- Lockable steel-console door that carries the coin acceptor of an arcade machine; collectors open it, others try to.
- Opening: 251 mm wide, 285 high. Datum: its lower left corner.
- Hinge: 250 mm long, welded on at the right, with its pin 1.5 mm inside the opening's edge. The 6 mm knuckle stands in front of the door's face; two leaves, each 1 mm thick, run back through the gap.
- Two coin positions centred at x 92 and 181, height 194. Each takes a body of 40 by 102 mm and four M4 bolts at 52 by 112 mm. The acceptor weighs 0.29 kg.
- Cam lock, 19 mm with flats 16 apart, at x 35, height 178.
- A padlock tongue, 30 mm high and 2 thick, comes through from behind at x 21, height 88.
- A strip behind the left edge, between heights 128 and 268, stops the door.
- 300 a year.

The door is one laser-cut sheet of 1.2 mm DC01, 246 by 281 mm. It leaves 2 mm of gap on three sides and 3 mm for the hinge's two leaves.

Two large windows weaken so thin a sheet, so the top and bottom edges are folded back 12.4 mm. They stiffen the door across its width and give a lever no bare edge to bend. The right edge is stiffened by its hinge. The left edge stays flat, because it must close on the stop strip.

The lock's hole follows the barrel's flats with 0.2 mm of play, so the lock cannot be turned in it. The padlock's slot is 40 by 7 mm: 2.5 mm on each side of the tongue and 5 mm at each end let the door swing off it and allow for the weld's position. The hinge is welded on before the powder coat.

The model, in CadQuery:

```python
"""Coin door. The origin is on its outer face, 133 mm to the right of the opening's lower left corner and 343 mm above it; +y goes into the console."""

import cadquery as cq

LOCK_D = 19
LOCK_FLATS = 16
HASP_SLOT = (40, 7)
CONSOLE_T = 1.2
COIN_DOOR_X, COIN_DOOR_Z = (-131, 115), (-341, -60)
COIN_LOCK, COIN_HASP = (-98, -165), (-112, -255)
COIN_X = (-41, 48)
COIN_Z = -149
COIN_WINDOW = (42, 105)
COIN_BOLTS = [(x, z) for x in (-26, 26) for z in (-56, 56)]


def lock_hole(start, end, at, play=0.2):
    """The double-D of a 19 mm cam lock."""
    plane = cq.Workplane("XZ", origin=(0, start, 0)).center(*at)
    flats = plane.rect(LOCK_FLATS + play, 2 * LOCK_D).extrude(start - end)
    return plane.circle((LOCK_D + play) / 2).extrude(start - end).intersect(flats).edges("|Y").fillet(3.5)


t, (x0, x1), (z0, z1) = CONSOLE_T, COIN_DOOR_X, COIN_DOOR_Z
depth = 2 * t + 10

# a channel: the door's sheet with a flange bent in along its top and bottom
inside = (
    cq.Workplane("XY", origin=(x0, t, z0 + t))
    .box(x1 - x0, depth, z1 - z0 - 2 * t, centered=False)
    .edges("|X and <Y")
    .fillet(t)
)
door = (
    cq.Workplane("XY", origin=(x0, 0, z0))
    .box(x1 - x0, depth, z1 - z0, centered=False)
    .edges("|X and <Y")
    .fillet(2 * t)
    .cut(inside)
    .edges("|Z and >Y")
    .fillet(2)
)

windows = (
    cq.Workplane("XZ")
    .pushPoints([(x, COIN_Z) for x in COIN_X])
    .rect(*COIN_WINDOW)
    .extrude(-t)
    .edges("|Y")
    .fillet(2)
)
bolts = (
    cq.Workplane("XZ")
    .pushPoints([(cx + x, COIN_Z + z) for cx in COIN_X for x, z in COIN_BOLTS])
    .circle(4.5 / 2)
    .extrude(-t)
)
hasp = cq.Workplane("XZ").center(*COIN_HASP).slot2D(*HASP_SLOT, 90).extrude(-t)

result = door.cut(windows).cut(bolts).cut(lock_hole(0, t, COIN_LOCK)).cut(hasp)
```
